On the tail of a wrist motor's shaft, a wave spring presses a small slip clutch together. This part holds the spring at its height and carries the magnetic ring that reports the motor's angle.

Heights are from the shaft's end face, plus outward.
- Shaft: thread M20 × 0.5 below the end, bore 16 mm. A 15 mm tube passes through; it turns with the joint's output, at 30 rpm at most.
- Wave spring: 23 mm inside, 29 mm outside. It gives the wanted 35 N when 4.2 mm high, standing on a washer at −4.2.
- Magnetic ring: 20 mm bore, 33.5 mm outside, 2 mm thick, bonded. Its outer face must lie at +3.5, centred, with sensor chips 0.4 mm beyond it.
- Speed 3,030 rpm, with sudden stops. It must not work loose.
- It is tightened from the outer end, with the ring already on.
- 1,800 a year.

Two heights matter here, the spring's and the ring's, and neither should depend on the fitter's feel. So the nut has a 1.5 mm web that screws tight against the shaft's end. Its rim, 30 mm across, then holds the spring at exactly 4.2 mm, and the ring on its other side ends at +3.5.

A threaded skirt reaches down inside the spring. It is 22.4 mm outside, which clears the spring's 23 mm, and it ends 0.5 mm above the washer. A 1 mm groove at its root lets the thread run out, so the web can seat. That leaves 2.7 mm of thread, over five turns, for 35 N.

The ring is bonded on a 19.96 mm seat. A slot 3 mm wide across that seat takes the driver, since nothing may stand above the ring. The 16 mm bore leaves 0.5 mm round the tube. C45 suits the short fine thread, which adhesive locks.

The model, in build123d:

```python
"""Small clutch nut."""

import math
from types import SimpleNamespace
from build123d import *

JOINT_GAP = 0.5  # between a barrel and what it turns
PLAY = 0.02  # on the radius of a small pilot or a bonded seat
BREAK = 0.3  # small chamfer
POST_GAP = 0.2
CAP_DECK = 6.8
HOLDER_PILLAR = 30
BOARD_PILLAR = 15  # the board has pillars of its own, clear of the cap's
BOARD_T, PLATE_T, BEARING_W = 1.6, 6, 7
SEAL_W = 4
PILOT = 2
REAR_PILOT = 2.5
RUN_GAP = 0.5
REGISTER_STEP = 0.25  # the front plate falls freely through the gear's bore to a short seat of its own
CAM_WALL = 8.5
SHIM_T = 1
RELIEF_W = 1
STAR_T = 1.5
CLUTCH_W = 5
THRUST_T = 1
LINING_T = 1
NUT_WEB = 1.5
NUT_SKIRT = 3.7
NUT_WALL = 1.2
RING_T, RING_GAP, POLE_PAIRS = 2, 1.3, 32  # encoder rings, their distance from the board (0.4 over the chips) and their outer track
HUB_H = 7
DRIVER_W = 3
DRIVER_H = 1.5
TUBE_STOP = 1.5
TUBE_NOSE = 2.5
HOLDER_T = 1.5


def joint_sizes(pick):
    """A joint's sizes, large or small. z is its axis, from the middle of the branch toward the cap; the branch points along x."""
    s = SimpleNamespace(name=pick("Large", "Small"))
    s.barrel_r, s.mouth_r, s.cap_r, s.belly = pick(62.5, 41.5), pick(59, 39.5), pick(61.5, 41), 10
    s.mouth, s.seam = pick(-70, -59), pick(51, 43)
    s.branch, s.branch_r, s.blend = pick(77, 54), pick(57, 38.5), pick(4, 3)
    s.band_w, s.band_r, s.band_crown = pick(11, 9), pick(57.5, 38.5), 0.7
    s.cap_edge, s.disc_r, s.pillar_r = pick(6, 5), pick(48, 27.5), pick(53, 32)
    s.collar_r, s.spigot_r, s.dish_r = pick(55.5, 36.5), pick(50, 32), pick(43, 26)  # coupling
    s.screw, s.coupling_n, s.coupling_l = pick(4, 3), pick(20, 8), pick(12, 10)
    s.screw_z, s.key_d, s.key_l = s.band_w / 2, pick(5, 4), pick(12, 10)  # its screws and its pin
    s.lip_r, s.cap_bore = pick(59.4, 38.6), pick(56.5, 36)
    s.room_r, s.sleeve_r, s.boss_circle, s.floor_t = pick(58, 37.5), pick(47, 28.5), pick(48, 30.5), pick(10.5, 8)
    s.ribs, s.way_w, s.slot_w = pick((105, 135, 165, 195, 225, 255), (90, 135, 180, 225, 270)), pick(20, 12), pick(17, 9)
    # Strain wave gear, silk-hat unit of size 25 or 14 with its crossed roller bearing
    s.gear_r, s.ring_r, s.race_r, s.tooth_r, s.cam_r = pick(55, 35), pick(42.5, 25), pick(45, 27), pick(31.3, 18), pick(30.4, 17.3)
    s.ring_w, s.roller_w, s.hat_t = pick(12, 8), pick(19, 13.5), pick(3, 2)
    s.gear_circle, s.ring_circle, s.gear_n, s.gear_turn = pick(51, 32), pick(38.5, 22), pick(12, 8), pick(0, 22.5)
    s.gear_l, s.ring_l, s.web_t, s.front_t, s.front_land = pick(35, 25), pick(12, 10), pick(6, 4.5), pick(4, 3), pick(2.5, 2)
    s.cam_screw, s.cam_circle, s.cam_web, s.cam_bore = pick(3, 2.5), pick(14, 9.25), pick(10, 10.5), pick(11, 7)
    s.cam_hub, s.well_r, s.flange_boss, s.flange_nose = pick(20, 13), pick(23.5, 17), pick(27, 19), pick(12, 9)
    s.ring_cord, s.hat_cord, s.track_r, s.mouth_seat = pick(33, 18.5), pick(46, 28), pick(52.5, 32.5), pick(56.5, 36)  # radii of its seals
    s.gear_average, s.gear_peak = pick(140, 14), pick(204, 36)  # N m
    # Frameless motor 85 x 23 or 50 x 14, sealed bearings 61807 or 61805
    s.stator_r, s.gap_r, s.rotor_bore, s.stack, s.coil, s.coil_r = pick(42.5, 25), pick(31.5, 17.5), pick(25.5, 13), pick(23, 14), pick(5.5, 4), pick(40.3, 23.4)
    s.neck_r, s.journal_r, s.bearing_r, s.seal_r = pick(41, 24), pick(17.5, 12.5), pick(23.5, 18.5), pick(21, 16)
    s.motor_torque, s.motor_amps, s.amps, s.peak_amps = pick(2.4, 0.42), pick(21, 4.4), pick(19, 3), pick(28, 6)  # the motor's rating; the drive's limits, without end and for 2 s
    s.tube_r, s.nose_r, s.tube_seat, s.tube_bore, s.shaft_bore = pick(11, 7.5), pick(10, 7), pick(10, 6.75), pick(9, 6), pick(11.75, 8)
    s.tube_press = pick(0.02, 0.015)  # on the radius, u6 in H7: it still grips when the flange is warm
    s.tail_r, s.flat_r = pick(15, 10), pick(14, 9.3)
    s.pin_circle, s.star_arms, s.star_root, s.star_fillet = pick(30, 24), pick(3, 4), pick(9, 6.5), pick(7, 3)
    s.encoder_r, s.pole_w, s.track_gap = pick(22.25, 16.75), pick(2, 1.5), pick(4, 3.6)  # rings for the readers iC-MU200 and iC-MU150
    s.reader_r = POLE_PAIRS * s.pole_w / math.pi - s.track_gap / 2  # midway between the two tracks
    s.branch_socket, s.tube_socket, s.motor_socket = pick((43, 62), (28, 62)), pick((42, 148), (27, 145)), pick((46, -84), (30, -85))  # radius and angle on the board
    s.board_angles = pick((55, 160, 208), (97, 208, 303))  # its pillars; the large board's stand by the bus sockets, and the heat block holds its far side
    # Heights, from the output end up
    s.face = s.mouth - JOINT_GAP
    s.ring_z = s.face + pick(5, 4)
    s.roller_z = s.ring_z + s.ring_w
    s.hat_z = s.roller_z + s.roller_w
    s.front_z = s.hat_z + s.hat_t
    s.seat_z = s.front_z + s.front_t
    s.floor_z = s.seat_z + s.floor_t
    s.seal_z = s.front_z + pick(-3.5, 0)
    s.bearing_z = s.seal_z + SEAL_W + SHIM_T
    s.stack_z = s.bearing_z + BEARING_W + pick(2, 5)
    s.shoulder_z = s.stack_z + s.stack
    s.rear_z = s.shoulder_z + pick(10, 7.5)
    s.deck_z, s.journal_z = s.rear_z + PLATE_T, pick(s.rear_z - REAR_PILOT, s.shoulder_z)
    s.clutch_z, s.board_z = s.deck_z + 0.5, s.deck_z + BOARD_PILLAR
    s.star_z = s.clutch_z + THRUST_T + LINING_T
    s.wave_z = s.star_z + STAR_T + LINING_T + THRUST_T
    s.shaft_z, s.tail_z = s.roller_z + RUN_GAP, s.board_z - RING_GAP - RING_T - NUT_WEB
    s.encoder_z = s.board_z + BOARD_T + RING_GAP
    s.cam_z = s.shaft_z + PILOT
    s.web_z, s.well_z, s.neck_z = s.ring_z - s.web_t, s.ring_z - RUN_GAP - SEAL_W, s.cam_z + CAM_WALL + 1
    s.tube_z, s.tube_top = s.face - s.band_w + TUBE_STOP, s.encoder_z + HUB_H + TUBE_NOSE
    s.holder_z = s.deck_z + HOLDER_PILLAR
    s.cap_pillar = pick(15, 12)
    s.ledge_z = s.holder_z + HOLDER_T + s.cap_pillar + POST_GAP
    s.top = s.ledge_z + CAP_DECK
    s.key_slot = 1.5 * s.key_d + 0.5
    s.plate_r, s.way_r, s.front_r, s.cam_pilot = s.room_r - 1, (s.sleeve_r + s.room_r) / 2, s.gear_r - REGISTER_STEP, s.journal_r - 1
    return s


SMALL = joint_sizes(lambda large, small: small)
DOWN = (Align.CENTER, Align.CENTER, Align.MAX)


def contour(corners):
    """Points of a closed outline. A corner's third number is its chamfer, or its radius if negative; an arc's end carries its centre."""
    points = []
    for before, here, after in zip(corners[-1:] + corners[:-1], corners, corners[1:] + corners[:1]):
        p, size = Vector(*here[:2]), here[2] if len(here) > 2 else 0
        a, b = (Vector(*before[:2]) - p).normalized(), (Vector(*after[:2]) - p).normalized()
        if size > 0:
            points += [(p + a * size, None), (p + b * size, None)]
        elif size < 0:
            half = math.radians(a.get_angle(b)) / 2
            back = -size / math.tan(half)
            points += [(p + a * back, None), (p + b * back, p - (a + b).normalized() * size / math.sin(half))]
        else:
            points.append((p, None))
    return points


def section(corners, plane=Plane.XZ):
    points = contour(corners)
    with BuildSketch(plane) as sketch:
        with BuildLine():
            for (a, _), (b, centre) in zip(points[-1:] + points[:-1], points):
                if centre is None:
                    Line(a, b)
                else:
                    ThreePointArc(a, centre + ((a + b) / 2 - centre).normalized() * (a - centre).length, b)
        make_face()
    return sketch.sketch


def ring_section(inner, outer, low, high, edge=0):
    return [(inner, low, edge), (outer, low, edge), (outer, high, edge), (inner, high, edge)]


def driver_slot(r, top):
    with Locations((0, 0, top)):
        Box(2 * r + 1, DRIVER_W, DRIVER_H, align=DOWN, mode=Mode.SUBTRACT)


def clutch_nut_section(s, tapping=0):
    """z from the shaft's end."""
    seat, skirt, rim, bore, top = s.tail_r - PLAY, s.tail_r + NUT_WALL, s.tail_r + CLUTCH_W, s.tail_r - tapping, NUT_WEB + RING_T
    return [(s.shaft_bore, 0), (bore, 0), (bore, -NUT_SKIRT), (skirt, -NUT_SKIRT, BREAK), (skirt, 0), (rim, 0, BREAK), (rim, NUT_WEB, BREAK), (seat, NUT_WEB), (seat, top, BREAK), (s.shaft_bore, top)]


s = SMALL

with BuildPart() as piece:
    revolve(section(clutch_nut_section(s)), Axis.Z)
    revolve(section(ring_section(s.shaft_bore, s.tail_r + 0.1, -RELIEF_W, 0)), Axis.Z, mode=Mode.SUBTRACT)
    driver_slot(s.tail_r, NUT_WEB + RING_T)

result = piece.part
```
